A climate probe must hang in free air under the belly of a tunnel robot, and its lead must get inside without chafing. Please design the holder.

Origin: the middle of a 10 mm hole in the belly plate, at the plate's underside. The plate is 5 mm aluminium, with a 3.4 mm hole 10 mm to each side, in line with the probe.

The probe is a 10 mm tube of 12 g. It lies level, 30 mm below the plate, from 10 to 84 mm to the right of the origin. Its 3 mm lead leaves the inner end and goes up through the hole.

Loads are a careless hand and the jolt of a buffer stop. Air is wet and salty, and water runs along the belly. One per robot, 30 a year.

The lead has to turn from level to upright inside the part. Sintering forms that hollow directly, where milling would need a second piece to close it. So it is PA12, sealed and painted.

The post is a rounded slab, 30 x 16 mm, long enough to cover both screw holes, and 37 mm deep. A 15 mm boss reaches 22 mm to the right. Its 10.2 mm socket holds the last 12 mm of the probe, which is bonded in. Behind it a chamber 6 mm wide gives the lead room to bend, and a 6 mm bore takes it up. A 9.6 mm spigot passes through the plate and stands 1 mm above it, so the lead never touches a metal edge. Tapping screws from inside go into two 2.2 mm holes, 9 deep. The lower edges are rounded by 3 mm.

The part in FreeCAD (millimetres):

```python
"""Probe holder. Hangs under the belly plate at the origin; the probe leaves to +x."""

import FreeCAD as App
import Part
from FreeCAD import Vector

BELLY_Z = 184
PROBE_Z = 153
PROBE_D = 10
PROBE_POST_D = 16
PROBE_SPIGOT_D, PROBE_SCREW_X = 9.6, 10
BELLY_T = 5
UP = Vector(0, 0, 1)
RIGHT = Vector(1, 0, 0)
SIDES = (-1, 1)


def slot(length, width):
    r = width / 2
    x = length / 2 - r
    return Part.Face(Part.Wire([
        Part.LineSegment(Vector(-x, -r, 0), Vector(x, -r, 0)).toShape(),
        Part.Arc(Vector(x, -r, 0), Vector(x + r, 0, 0), Vector(x, r, 0)).toShape(),
        Part.LineSegment(Vector(x, r, 0), Vector(-x, r, 0)).toShape(),
        Part.Arc(Vector(-x, r, 0), Vector(-x - r, 0, 0), Vector(-x, -r, 0)).toShape(),
    ]))


def block(xs, ys, zs):
    return Part.makeBox(xs[1] - xs[0], ys[1] - ys[0], zs[1] - zs[0], Vector(xs[0], ys[0], zs[0]))


def peg(way, point, d, height):
    return Part.makeCylinder(d / 2, height, point, way)


def drill(way, point, d, depth):
    return Part.makeCylinder(d / 2, depth, point, way * -1)


drop = PROBE_Z - BELLY_Z
bottom = drop - PROBE_POST_D / 2 + 2
holder = slot(30, PROBE_POST_D).extrude(Vector(0, 0, bottom))
holder = holder.makeFillet(3, [e for e in holder.Edges if abs(e.CenterOfMass.z - bottom) < 0.01])
holder = holder.fuse(peg(RIGHT, Vector(0, 0, drop + 1), PROBE_D + 5, 22)).removeSplitter()
holder = holder.cut(drill(RIGHT, Vector(22, 0, drop + 1), PROBE_D + 0.2, 12))
holder = holder.cut(block((-5, 12), (-3, 3), (drop - 2, -14)))
# lines the hole in the plate
holder = holder.fuse(peg(UP, Vector(0, 0, 0), PROBE_SPIGOT_D, BELLY_T + 1)).removeSplitter()
holder = holder.cut(drill(UP, Vector(0, 0, BELLY_T + 1), 6, 22))
for side in SIDES:
    holder = holder.cut(drill(UP, Vector(side * PROBE_SCREW_X, 0, 0), 2.2, 9))

result = holder.removeSplitter()
Part.show(result)
```
